- The top crosspiece of a frame on a wearer's back. It carries two camera support arms for overhead work.
- Datum: the vest's back plate, midway between the legs, level with the lower arm sockets. X across, Y up, Z backwards.
- Two legs come up at X ±64. Each ends in a tongue 33 mm wide, from Z 7 to 21, reaching Y 334; its full thickness stops at Y 299.
- The arms plug in from the sides at X ±131, Y 382, Z 13. Each has a 14 mm pin, 24 long, with a retaining groove 14.6 mm in. A sprung 8 mm button crosses the pin at this groove, 9.5 mm off its axis; it needs a bore 43 mm deep from the rear face, and an M3 set screw to keep it in.
- Each pin runs in two steel bushes: 18 mm outside to 9 mm deep, and 17 mm outside from 19 to 25 mm deep.
- Beside each end sits the arm's 8 mm cam plate, 0.5 mm off. It has a curved slot 5.1 mm wide on a 17 mm radius, through 90° on the rear side, and a 10 mm bolt hole 24 mm from the pin on the wearer's side. Here the arm must not turn about its pin.
- Worst load at each socket: 140 N·m, or 132 N·m about the pin.
- Outdoors; 300 a year.

Both arms straight out bend the middle of the yoke with about 150 N·m. I make it a channel with flanges 3 × 15 mm, 24 mm apart: 6.25 kN on 45 mm², or about 140 MPa. Arms that reach forward add twist to the thin walls, so it is 7075.

It is milled from front and back, with pockets between ribs to save mass. The curved keys are milled from the ends, and the arm sockets are reamed from there.

Each leg's tongue fits a pocket 33.2 mm wide, and the yoke's lower edge rests on the leg's shoulder. Two M5 screws hold it there. Below Y 317 the yoke's outer edge stands at X 84, which leaves a wall 3.4 mm thick and 14 mm high on the outer side of each pocket. With the edge at X 81 to 82 this wall would be only 0.4 to 1.4 mm thick, with a feather edge at its lower corner: it would bend under the cutter.

To stop an arm turning, a curved key 4.9 mm wide stands 6 mm out and fits the cam's slot at both ends. Between them it is cut flat at Z 29.8, to stay below the rear face, which leaves 2.25 mm at its middle. On the wearer's side of the socket a lug 20.5 mm thick takes a 10 mm bolt through the cam. A cross bore from the rear face holds the button that retains the pin.

The model, in CadQuery:

```python
"""Yoke."""

import math
import cadquery as cq

PIN_LENGTH = 24
PIN_GROOVE = 14.6
CAM = 8
CAM_GAP = 0.5
CAM_SLOT = 17
FIXING, FIXING_AT, FIXING_LUG, FIXING_GRIP = 10, 24, 8.5, 28  # the bolt for overhead work, its distance from the root pin, the lugs' radius, its shank
SLEEVE = 18
SLEEVE_DEPTH = 9
TAIL_BUSH = 17
SOCKET_DEPTH = PIN_LENGTH + 1
BUTTON_OFFSET = 9.5
BUTTON_BORE = 43
BUTTON_SCREW = 5
LEG_X = 64
LEG_FACE = 32
YOKE_SCREWS = [(-8, 307), (8, 307)]
YOKE_END = 131
YOKE_SOCKET = (382, 13)
PITCH = {3: 0.5, 4: 0.7, 5: 0.8, 6: 1, 8: 1.25, 12: 0.75}  # metric threads; M12 is fine
PLAN, SIDE, END = "XY", "XZ", "YZ"
BOTH = (-1, 1)


def polar(r, angle, centre=(0, 0)):
    return centre[0] + r * math.cos(math.radians(angle)), centre[1] + r * math.sin(math.radians(angle))


def poly(workplane, points, radius=0):
    """A polygon with rounded corners; a third number gives a corner its own radius."""
    corners, arcs = [cq.Vector(p[0], p[1], 0) for p in points], []
    for k, p in enumerate(corners):
        r = points[k][2] if len(points[k]) > 2 else radius
        a, b = (corners[k - 1] - p).normalized(), (corners[(k + 1) % len(corners)] - p).normalized()
        half = a.getAngle(b) / 2
        straight = not r or half > 1.57
        arcs.append([p] if straight else [p + a * (r / math.tan(half)), p + (a + b).normalized() * (r / math.sin(half) - r), p + b * (r / math.tan(half))])
    last = arcs[0][-1]
    outline = workplane.moveTo(last.x, last.y)
    for arc in arcs[1:] + arcs[:1]:
        if (arc[0] - last).Length > 1e-6:
            outline = outline.lineTo(arc[0].x, arc[0].y)
        if len(arc) == 3:
            outline = outline.threePointArc(arc[1], arc[2])
        last = arc[-1]
    return outline.close()


def rect(x0, x1, y0, y1):
    return [(x0, y0), (x1, y0), (x1, y1), (x0, y1)]


def flipped(points, side=-1):
    return [(side * p[0], *p[1:]) for p in points]


def symmetric(points):
    """A right half, completed by its mirror image."""
    return list(points) + [p for p in flipped(points)[::-1] if p[0]]


def prism(plane, points, start, stop, radius=0, centre=(0, 0)):
    """Extrudes a polygon between two heights over a plane."""
    workplane = cq.Workplane(plane).workplane(offset=min(start, stop)).center(*centre)
    return poly(workplane, points, radius).extrude(abs(stop - start))


def hollow(spot, way, *profile):
    """The tool for a round hole from a spot along way; profile is (diameter, depth) from the mouth inward."""
    section = [(0, 0), *[(d / 2, depth) for d, depth in profile], (0, profile[-1][1])]
    tool = cq.Workplane(SIDE).polyline(section).close().revolve(360, (0, 0, 0), (0, 1, 0))
    return cq.Workplane(obj=tool.val().moved(cq.Location(cq.Plane(origin=spot, normal=way))))


def drill(spot, way, d, depth):
    return hollow(spot, way, (d, 0), (d, depth))


def tap(spot, way, d, depth, run_on=2):
    """A blind thread, with the core hole running on under it for so many pitches."""
    core = round(d - PITCH[d], 1)
    return hollow(spot, way, (d, 0), (d, depth), (core, depth), (core, depth + run_on * PITCH[d]))


def arc_slot(workplane, first, last, width):
    """A slot round the root pin, between two angles."""
    inside, outside, middle = CAM_SLOT - width / 2, CAM_SLOT + width / 2, (first + last) / 2
    return (
        workplane.moveTo(*polar(inside, first))
        .threePointArc(polar(inside, middle), polar(inside, last))
        .threePointArc(polar(width / 2, last + 90, polar(CAM_SLOT, last)), polar(outside, last))
        .threePointArc(polar(outside, middle), polar(outside, first))
        .threePointArc(polar(width / 2, first - 90, polar(CAM_SLOT, first)), polar(inside, first))
        .close()
    )


def arm_socket(mouth, way):
    """The seats of two steel bushes, which carry a root pin on both sides of its groove."""
    return hollow(mouth, way, (SLEEVE + 0.8, 0), (SLEEVE, 0.4), (SLEEVE, SLEEVE_DEPTH), (TAIL_BUSH, SLEEVE_DEPTH), (TAIL_BUSH, SOCKET_DEPTH))


YOKE_FOOT = 299
YOKE_BACK, YOKE_LAP, LAP_END = 7, 21, 334  # the tongue by which a leg laps under the yoke


def make_yoke():
    """For overhead work a key on each end fits the ends of the slot in an arm's cam, and the fixing bolt clamps the cam to the lug on the wearer's side of the socket"""
    (socket_y, socket_z), back, top, under = YOKE_SOCKET, YOKE_BACK, 407, 358
    button_x, button_y = YOKE_END - PIN_GROOVE, socket_y - BUTTON_OFFSET  # the button stands at the pin's groove
    floor, end, lug_face = -10.5, -FIXING_AT - FIXING_LUG, YOKE_END - FIXING_GRIP + CAM - CAM_GAP
    lug = [(-20.8, -9), (-20.8, floor), (-15.5, floor, 5.2), (-15.5, -26, 4), (-6, end, 6), (FIXING_LUG, end, 8), (FIXING_LUG, floor, 5.2), (15, floor), (15, -9)]
    outline = symmetric([(22, 313, 6.2), (42, YOKE_FOOT), (84, YOKE_FOOT), (84, 317, 6.2), (117, under, 6.2), (YOKE_END, under), (YOKE_END, top), (96, top), (44, 340, 6.2)])
    yoke = prism(PLAN, outline, socket_z + floor, LEG_FACE, 3).faces(">Z").edges().chamfer(1.5)
    yoke = yoke.cut(prism(PLAN, symmetric([(120, 290), (120, 340), (103, under + 2), (103, top + 5)]), 0, back))
    yoke = yoke.cut(prism(PLAN, rect(-43, 43, 316, 337), back, LEG_FACE - 3, 5.2))
    yoke = yoke.cut(prism(PLAN, rect(-38, 38, 290, 350), back, 17))
    for side in BOTH:
        inward = (-side, 0, 0)
        yoke = yoke.union(prism(END, lug, side * lug_face, side * YOKE_END, centre=YOKE_SOCKET))
        yoke = yoke.cut(prism(PLAN, rect(side * (LEG_X - 16.6), side * (LEG_X + 16.6), 280, LAP_END + 0.1), back, YOKE_LAP, 3.1))
        yoke = yoke.cut(prism(PLAN, flipped([(47, 338), (94, 338), (102, 347), (102, 409)], side), back, LEG_FACE - 5.5, 5.2))
        for p in ([(50, 328), (82, 328), (103, 353), (68, 353)], [(68, 358), (104, 358), (104, 401), (100, 401)], [(110, 385), (126, 385), (126, 402), (110, 402)]):
            yoke = yoke.cut(prism(PLAN, flipped(p, side), LEG_FACE - 3, LEG_FACE, 2.6))
        yoke = yoke.cut(prism(PLAN, flipped([(20, 319), (44.5, 301), (44.5, 319)], side), back, LEG_FACE - 3, 4.2))
        yoke = yoke.cut(prism(PLAN, rect(side * 105, side * (YOKE_END - 3), socket_y + 12, top - 3), socket_z + end, LEG_FACE - 5.5, 4.2))
        yoke = yoke.cut(arm_socket((side * YOKE_END, socket_y, socket_z), inward))
        yoke = yoke.cut(drill((side * YOKE_END, socket_y, socket_z - FIXING_AT), inward, FIXING + 0.1, YOKE_END - lug_face))
        yoke = yoke.cut(drill((side * button_x, button_y, LEG_FACE), (0, 0, -1), 8, BUTTON_BORE))
        yoke = yoke.cut(drill((side * YOKE_END, button_y - 1, socket_z + BUTTON_SCREW), inward, 3, PIN_GROOVE))
        key_plane = cq.Workplane(END, origin=(min(side * YOKE_END, side * (YOKE_END + 6)), socket_y, socket_z))
        key = arc_slot(key_plane, 45, 135, 4.9).extrude(6)
        key = key.intersect(prism(END, rect(-30, 30, 0, LEG_FACE - socket_z - 2.2), side * YOKE_END, side * (YOKE_END + 6), centre=YOKE_SOCKET))
        yoke = yoke.union(key)
        for x, y in YOKE_SCREWS:
            yoke = yoke.cut(tap((side * LEG_X + x, y, YOKE_LAP), (0, 0, 1), 5, 7.4))
    return yoke


result = make_yoke()
```
